- Foot of an upright post that carries the outer bearing of a hoist's sprocket shaft.
- The post is 40 x 150 mm flat bar, welded upright on the middle of the foot.
- Below lies a steel head plate with four M10 threads on 78 x 164 mm, about the post's centre; the 78 runs across the post's thickness. Hexagon bolts, 16 mm across flats.
- Shims between foot and head plate set the bearing's height.
- The bearing must also move at least 0.8 mm each way in the level plane, to line up with the reducer at the shaft's other end.
- Load: 4.5 kN down when the hoist starts, 34 mm to one side of the post's mid-thickness.
- Volume: 60 a year.

Alignment decides the holes. They are 12 mm for M10 bolts, so the post can shift 1 mm each way before it is tightened. Shims do the same for its height, and neither the post nor the head plate needs a precise fit.

The foot is 110 x 200 mm. The load falls 34 mm off centre, well within the half width of 55 mm, so the foot would stand even without its bolts. Bolt centres lie 19 mm outside the post's broad faces and 7 mm beyond its edges, which leaves room for the heads and the weld.

It is laser cut from 15 mm S235, holes and 5 mm corners included. Clearance holes need no later drilling, so the piece goes straight from the laser to welding.

CAD program (FreeCAD, mm):

```python
"""Post foot."""

import FreeCAD as App
import Part
from FreeCAD import Vector

BOTH = (-1, 1)
POST_FOOT, POST_BOLTS = (110, 200, 15), (78, 164)
POST_BOLT_HOLE = 12


def grid(size, x=0, y=0):
    """The four corners of a hole pattern."""
    return [(x + i * size[0] / 2, y + j * size[1] / 2) for i in BOTH for j in BOTH]


size = POST_FOOT
corner = 5
holes = POST_BOLTS
d = POST_BOLT_HOLE

plate = Part.makeBox(*size, Vector(-size[0] / 2, -size[1] / 2, 0))
upright = [e for e in plate.Edges if e.BoundBox.ZLength > size[2] / 2]
plate = plate.makeFillet(corner, upright)
plate = plate.cut([Part.makeCylinder(d / 2, size[2], Vector(x, y, 0)) for x, y in grid(holes)])

result = plate
Part.show(result)
```
